Floor and connector wall of a benchtop furnace, wired while open. From the bench under the front's middle (mm; x right, y back, z up): underside z 12, wall's outer face y 389.

Floor fixings (x; y): M5 feet ±160; 33, 345. Door cheeks ±140; 70, 108. Muffle leg ±120; 316. Switchgear −26; 126, 268. Cable clips −132, −44, 81, 154; 135. Front panel 0, ±110; 27. Side panels ±183.5; 75, 315. Five earth points.

Wall (x; z): C20 inlet −120; 50. Fuse −70; 50. Switch −20; 50. Limiter, 45 square, −70; 110. 120 mm fan 90; 80, finger-safe. Rear panel ±80; 152.

Side panels (inside x ±191.5) slide off 16 forward; rear flanges start at x ±170.5, y 388; front returns, x ±155, end at y 21.

Room air inside. Load: 26 kg, plus 100 N at y −225. 1,000 yearly.

Everything stands on this part, and it must stay open for wiring. So floor and connector wall are one laser-cut sheet with a single bend. It is 2 mm galvanised steel, which needs no paint, and tapping screws cut their thread in its 3.4 mm holes.

The two front feet carry at most the whole load, (255 + 100) / 2 = 178 N each. The nearest cheek rivets lie 20 mm inboard of them and 37 mm behind, a short lever on the floor.

The side panels shape the outline. The floor is 380 mm wide, 1.5 mm clear of each panel. Its wide part ends at y 369, because a panel's rear flange comes forward to y 372 as it slides off. In front its two corners stop at y 6, since the return then ends at y 5.

The fan's guard is cut into the wall: 26 slots, 5 mm wide, with 3 mm bars between the columns. The fuse hole has two flats that take the torque of its cap.

CAD program (CadQuery, mm):

```python
"""Base."""

import math
import cadquery as cq

WIDTH, DEPTH = 385, 390
SKIN = 1
BASE_T = 2
FOOT_H = 12
FLOOR = FOOT_H + BASE_T
POST_W = 38
POST_RETURN = 21
UNHOOK = 16  # a side panel slides this far forward to come off
SIDE_X = WIDTH / 2
POST_X = SIDE_X - POST_W
BACK_Y = DEPTH - SKIN
BASE_Y, WALL_X, WALL_Z = 19, 169, 160  # the base's front edge and its connector wall
CLEAR = 4.8
RIVET_HOLE = 4.1
CLINCH = {4: (5.4, 7.9), 5: (6.4, 8.7)}  # shank and body of the M4 and M5 clinch nuts
BOARD = 25
REAR_Y = 255
CASE_END = REAR_Y + 2 * BOARD
CHEEK_X = 122
GEAR_X = -10
GEAR_YS = (106, 288)
GEAR_FOOT = 24
FAN_PITCH = 105
GUARD_R, GUARD_SLOT, GUARD_PITCH = 56, 5, 8
FUSE_D = 15
FUSE_FLATS = 13.6
LIMITER_W = 45
BOTH = (-1, 1)

# places on the floor, as x and y
FEET = [(s * 160, y) for s in BOTH for y in (33, 345)]
CHEEK_RIVETS = [(s * (CHEEK_X + 18), y) for s in BOTH for y in (70, 108)]
LEG_SCREWS = [(s * 120, CASE_END + 11) for s in BOTH]
GEAR_SCREWS = [(GEAR_X - GEAR_FOOT + 8, y - s * 20) for s, y in zip(BOTH, GEAR_YS)]
PANEL_SCREWS = [(x, BASE_Y + 8) for x in (-110, 0, 110)]
SIDE_SCREWS = [(s * (SIDE_X - 9), y) for s in BOTH for y in (75, 315)]
CLIPS = {"left": -143, "sensor": -55, "board": 70, "right": 143}
BASE_NUTS = [(x + 11, 135) for x in CLIPS.values()]
BASE_EARTHS = [(-140, 368), (-100, 368), (-140, 340), (50, 120), (-168, 100)]  # for inlet, rear panel, casing, supply, door

# places on the connector wall, as x and z
REAR_SCREWS = [(s * 80, WALL_Z - 8) for s in BOTH]
INLET, FUSE, SWITCH, LIMITER, FAN = (-120, 50), (-70, 50), (-20, 50), (-70, 110), (90, 80)


def block(x, y, z):
    """A box between the limits x, y and z."""
    size = [abs(b - a) for a, b in (x, y, z)]
    return cq.Workplane("XY").box(*size, centered=False).translate((min(x), min(y), min(z)))


def floor_holes(places, d):
    return cq.Workplane("XY", origin=(0, 0, FOOT_H)).pushPoints(places).circle(d / 2).extrude(BASE_T)


def wall(x=0, z=0):
    """A workplane on the back of the connector wall, facing into the metal."""
    return cq.Workplane("XZ", origin=(x, BACK_Y, z))


# bent sheet: floor and connector wall
base = (
    cq.Workplane("YZ")
    .moveTo(BASE_Y, FOOT_H)
    .lineTo(BACK_Y - 2 * BASE_T, FOOT_H)
    .tangentArcPoint((BACK_Y, FOOT_H + 2 * BASE_T), relative=False)
    .lineTo(BACK_Y, WALL_Z)
    .lineTo(BACK_Y - BASE_T, WALL_Z)
    .lineTo(BACK_Y - BASE_T, FLOOR + BASE_T)
    .tangentArcPoint((BACK_Y - 2 * BASE_T, FLOOR), relative=False)
    .lineTo(BASE_Y, FLOOR)
    .close()
    .extrude(WALL_X, both=True)
)
base = base.union(block((2.5 - SIDE_X, SIDE_X - 2.5), (BASE_Y, BACK_Y - UNHOOK - 4), (FOOT_H, FLOOR)))
for s in BOTH:  # floors of the posts, and room for their returns
    base = base.union(block((s * (POST_X + 3), s * (SIDE_X - 2.5)), (POST_RETURN - UNHOOK + 1, BASE_Y), (FOOT_H, FLOOR)))
    base = base.cut(block((s * (POST_X - 2), s * (POST_X + 3)), (BASE_Y, POST_RETURN + 1.5), (FOOT_H, FLOOR)))

base = (
    base.cut(floor_holes(PANEL_SCREWS + SIDE_SCREWS, 3.4))
    .cut(floor_holes(FEET, CLINCH[5][0]))
    .cut(floor_holes(BASE_NUTS, CLINCH[4][0]))
    .cut(floor_holes(LEG_SCREWS + GEAR_SCREWS, CLEAR))
    .cut(floor_holes(CHEEK_RIVETS, RIVET_HOLE))
    .cut(floor_holes(BASE_EARTHS, 4))
    .cut(wall().pushPoints(REAR_SCREWS).circle(3.4 / 2).extrude(BASE_T))
    .cut(wall(*FAN).rarray(FAN_PITCH, FAN_PITCH, 2, 2).circle(CLEAR / 2).extrude(BASE_T))
    .cut(wall(*INLET).rect(32.4, 24.8).extrude(BASE_T))  # IEC 60320 C20 inlet
    .cut(wall(*SWITCH).rect(30.4, 22.2).extrude(BASE_T))
    .cut(wall(*LIMITER).rect(LIMITER_W, LIMITER_W).extrude(BASE_T))  # IEC 61554 panel instrument, 48 x 48
)

# the flats take the torque of its cap
fuse = wall(*FUSE).circle(FUSE_D / 2).extrude(BASE_T)
fuse = fuse.intersect(wall(*FUSE).rect(2 * FUSE_D, FUSE_FLATS).extrude(BASE_T))
base = base.cut(fuse)

# finger guard
for x in range(GUARD_PITCH - GUARD_R, GUARD_R, GUARD_PITCH):
    half = round(math.sqrt(GUARD_R**2 - x**2))
    slots = wall(*FAN).pushPoints([(x, s * (half / 2 + 1)) for s in BOTH]).slot2D(half - 2, GUARD_SLOT, 90)
    base = base.cut(slots.extrude(BASE_T))

result = base
```
